This part carries a track sprocket on a 40 mm shaft and transmits 200 N m, 400 N m at the peak, while the track pulls sideways on it with up to 3.5 kN. Measured outward from the shaft bearing's inner ring, a seal running ring of 58 mm bore fills 0.5 to 21 mm, the 20 mm thick sprocket with its 70 mm bore and six M10 threads on a 104 mm circle starts at 23 mm, and the shaft ends at 65 mm; a 12 mm wide key stands 3 mm proud from 11.5 to 56.5 mm. An end cap must clamp the part against the bearing and seal on its face between 52 and 60 mm diameter, in mud and water, on 120 units a year.

Nearly everything here is concentric, so the hub is turned from a C45 billet in one stepped shape, 66 mm long. That is 1 mm more than the shaft, so the end cap clamps the hub and not the shaft end.

A 58.06 mm neck takes the seal's running ring with a light press. Next comes a 69.7 mm seat that centres the sprocket, then a flange 128 mm across and 14 mm thick. Six 11 mm holes in it let the screws go in from outside. A 68 mm boss gives the cap's seal a full face.

The keyway is broached through, 12 mm wide and 3.3 mm deep. At the peak the key pushes with 400 N m / 20 mm = 20 kN on about 3 × 33 mm, or 200 MPa, which C45 carries and aluminium would not for long. Powder coating protects the outside; the fits are masked.

CAD program (CadQuery, mm):

```python
"""Sprocket hub. z runs outward along the shaft; the face of the bearing's inner ring, from which the brief measures, lies at z = 312."""

import cadquery as cq

CLEAR = {3: 3.4, 4: 4.5, 5: 5.5, 6: 6.6, 8: 9, 10: 11, 12: 13.5, 16: 18}  # ISO 273 medium, except M16, which has 17.5 there
LIGHT_PRESS = 0.06
TRACK_X = 345
SPROCKET_T = 20
SPROCKET_BORE = 70
SPROCKET_PCD = 104
OUTPUT_BEARING = (40, 80, 18)  # ISO 15, 6208
OUTER_BEARING_X = 294
HUB_NECK_D = 58
HUB_FLANGE_D = 128
HUB_FLANGE_T = 14
HUB_END_X = 378
HUB_BOSS_D = 68
KEY = (12, 8, 45)  # DIN 6885 A
KEYWAY = 3.3

SPROCKET_X = TRACK_X - SPROCKET_T / 2
HUB_X, HUB_SHOULDER_X = OUTER_BEARING_X + OUTPUT_BEARING[2], SPROCKET_X - 2
SHAFT_R = OUTPUT_BEARING[0] / 2

flange_x, seat, neck_r = SPROCKET_X + SPROCKET_T, SPROCKET_BORE / 2 - 0.15, (HUB_NECK_D + LIGHT_PRESS) / 2
flange_r, boss_r = HUB_FLANGE_D / 2, HUB_BOSS_D / 2
flange_end = flange_x + HUB_FLANGE_T

# The half section (radius, z), with its chamfers and the fillet at the boss
hub = (
    cq.Workplane("XZ")
    .moveTo(SHAFT_R + 1, HUB_X)
    .lineTo(neck_r - 1, HUB_X)
    .lineTo(neck_r, HUB_X + 1)
    .lineTo(neck_r, HUB_SHOULDER_X)
    .lineTo(seat - 1, HUB_SHOULDER_X)
    .lineTo(seat, HUB_SHOULDER_X + 1)
    .lineTo(seat, flange_x)
    .lineTo(flange_r - 0.5, flange_x)
    .lineTo(flange_r, flange_x + 0.5)
    .lineTo(flange_r, flange_end - 1)
    .lineTo(flange_r - 1, flange_end)
    .lineTo(boss_r + 2, flange_end)
    .tangentArcPoint((boss_r, flange_end + 2), relative=False)
    .lineTo(boss_r, HUB_END_X - 1)
    .lineTo(boss_r - 1, HUB_END_X)
    .lineTo(SHAFT_R + 1, HUB_END_X)
    .lineTo(SHAFT_R, HUB_END_X - 1)
    .lineTo(SHAFT_R, HUB_X + 1)
    .close()
    .revolve(360, (0, 0, 0), (0, 1, 0))
)

# Keyway
hub = hub.cut(
    cq.Workplane("XY", origin=(0, 0, HUB_X))
    .box(SHAFT_R + KEYWAY, KEY[0], HUB_END_X - HUB_X, centered=(False, True, False))
)

# Clearance holes for the sprocket's screws
hub = hub.cut(
    cq.Workplane("XY", origin=(0, 0, flange_x - 1))
    .polarArray(SPROCKET_PCD / 2, 30, 360, 6)
    .circle(CLEAR[10] / 2)
    .extrude(HUB_FLANGE_T + 2)
)

result = hub
```
